Background: a robot arm's elbow holds an upright servo drive, which this part encloses. The elbow rolls from 90° outward to 40° inward.

Datum: the crossing of the drive's axis (z, up) and the roll axis (y, rearward), mm.
- The carrier plate is 102 wide, from y 51 to 67, and reaches up to z 30, with its top corners cut by 10. It has M3 threads in both side edges at y 58, z −38 and −18.
- The drive's shelf has a radius of 52 and lies between z −57 and −44. The motor above is 85 across, up to z 28.
- Two plugs at x ±24 stand up to z 40. Warm air must leave upward.
- A lower cover starts at z −59, and an upper cover is bonded on top.
- Above this part, the shoulder shell leaves a radius of 71 round the roll axis. On the outer side, its underside is at z 64 or higher.
- It is fitted from above. 200 a year, indoors.

A hood open below and behind goes straight down over the motor and meets the carrier plate. It is 114 mm wide with a rounded front, so its 2.5 mm wall stays 2.5 mm off the shelf. It runs from z −58 to 35; its top corners, chamfered by 12 mm, stay well within the 71 mm radius. Its lower edges lie 81 mm from the roll axis, but even at 90° outward they rise only to z 57, 7 mm below the shell.

The roof has an opening 74 mm wide and 95 mm long. The plugs stand through it and the motor's warm air rises there. The rim that is left carries the upper cover.

Four M3 screws enter from the sides. Behind each, a 10 mm boss fills the 3.5 mm between skin and plate, so tightening doesn't bend the wall; the heads sit 2 mm deep. Resin printing makes the hood with its inward bosses in one piece and without a tool, which suits 200 a year. It is then painted.

CAD program (CadQuery, mm):

```python
"""Elbow cover."""

import cadquery as cq

WALL = 2.5
ELBOW_HALF = 57
ELBOW_BACK = 66
ELBOW_TOP = 35
ELBOW_SEAM = -58
ELBOW_CHAMFER = 12
SHOULDER_FACE = 67
YOKE_T = 15.88
YOKE_HALF = 51

CLEARANCE = {3: 3.4}
COUNTERBORE = {3: 6}

ELBOW_SCREW_Y = SHOULDER_FACE - YOKE_T / 2 - 1
ELBOW_SCREW_Z = (-38, -18)


def elbow_block(wall, back):
    """The rounded elbow, moved in by wall, with its top chamfered except at the back."""
    half = ELBOW_HALF - wall
    bottom, top = ELBOW_SEAM - wall, ELBOW_TOP - wall
    return (
        cq.Workplane("XY", origin=(0, -half, bottom))
        .box(2 * half, back + half, top - bottom, centered=(True, False, False))
        .edges("|Z and <Y")
        .fillet(half - 1)
        .faces(">Z")
        .edges("not >Y")
        .chamfer(ELBOW_CHAMFER - wall / 2)
    )


def make_elbow_cover():
    cover = elbow_block(0, ELBOW_BACK).cut(elbow_block(WALL, ELBOW_BACK + 10))

    bosses = (
        cq.Workplane("YZ", origin=(YOKE_HALF, 0, 0))
        .pushPoints([(ELBOW_SCREW_Y, z) for z in ELBOW_SCREW_Z])
        .circle(10 / 2)
        .extrude(ELBOW_HALF - 1 - YOKE_HALF)
    )
    cover = cover.union(bosses).union(bosses.mirror("YZ"))

    # the plugs stand up under the upper cover, and the warm air rises there
    half = ELBOW_HALF - ELBOW_CHAMFER - 8
    opening = (
        cq.Workplane("XY", origin=(0, -half, 0))
        .box(2 * half, ELBOW_BACK - 8 + half, ELBOW_TOP, centered=(True, False, False))
        .edges("|Z and <Y")
        .fillet(half - 1)
        .edges("|Z and >Y")
        .fillet(5)
    )
    cover = cover.cut(opening)

    depth = ELBOW_HALF - YOKE_HALF
    return (
        cover.copyWorkplane(cq.Workplane("YZ", origin=(ELBOW_HALF, 0, 0)))
        .pushPoints([(ELBOW_SCREW_Y, z) for z in ELBOW_SCREW_Z])
        .cboreHole(CLEARANCE[3], COUNTERBORE[3], 2, depth)
        .copyWorkplane(cq.Workplane("ZY", origin=(-ELBOW_HALF, 0, 0)))
        .pushPoints([(z, ELBOW_SCREW_Y) for z in ELBOW_SCREW_Z])
        .cboreHole(CLEARANCE[3], COUNTERBORE[3], 2, depth)
    )


result = make_elbow_cover()
```
